The arc chute of a contactor is lifted whenever the contacts are inspected. It turns about this part. Datum: the chute's middle.

- Two lugs on the fixed base, each 9.9 mm thick at the pin and centred 24 mm either side, have 8.2 mm bores.
- The chute's walls lie outside the lugs and end 39 mm either side. They are 9 mm thick, and their moulded bores taper from 8.4 mm at the inner faces to 8.2 mm at the outer faces.
- The chute weighs less than 5 kg and swings 50 degrees.
- The part must not creep out under vibration, yet must come out sideways with hand tools.
- The surroundings are hot and dusty; nobody oils it.

Quantity: 2,000 a year.

A plain 8 mm pin suits the bores and may turn in both the lugs and the chute, so dust in one bore does not seize the hinge.

The load is small. Half of 50 N acts about 10 mm from the middle of each lug: 250 N mm on a section modulus of 50 mm³ is 5 MPa. Strength therefore leaves the steel free, and free-cutting bar is chosen because it turns cleanly.

The pin is 86 mm long, 4 mm more than the chute at each side. Out there a groove 6 mm in diameter and 0.8 mm wide takes a standard E-clip. The groove begins 0.6 mm outside the chute's face, which leaves play for the swing. With clips at both ends the pin can be drawn to either side, and it needs no head. Chamfers of 0.5 mm lead it through the four bores.

CAD program (FreeCAD, mm):

```python
"""Hinge pin."""

import FreeCAD as App
import Part
from FreeCAD import Vector

HINGE_D = 8
CHUTE_X = 39


def ring(outside, bore, height):
    return Part.makeCylinder(outside / 2, height).cut(Part.makeCylinder(bore / 2, height))


HINGE_L = 2 * CHUTE_X + 8
HINGE_GROOVE = 6
GROOVE_X = CHUTE_X + 0.6

pin = Part.makeCylinder(HINGE_D / 2, HINGE_L, Vector(0, 0, -HINGE_L / 2))
pin = pin.makeChamfer(0.5, [e for e in pin.Edges if isinstance(e.Curve, Part.Circle)])

# grooves for DIN 6799 clips
groove = ring(HINGE_D + 2, HINGE_GROOVE, 0.8)
for z in (GROOVE_X, -GROOVE_X - 0.8):
    pin = pin.cut(groove.translated(Vector(0, 0, z)))

result = pin
Part.show(result)
```
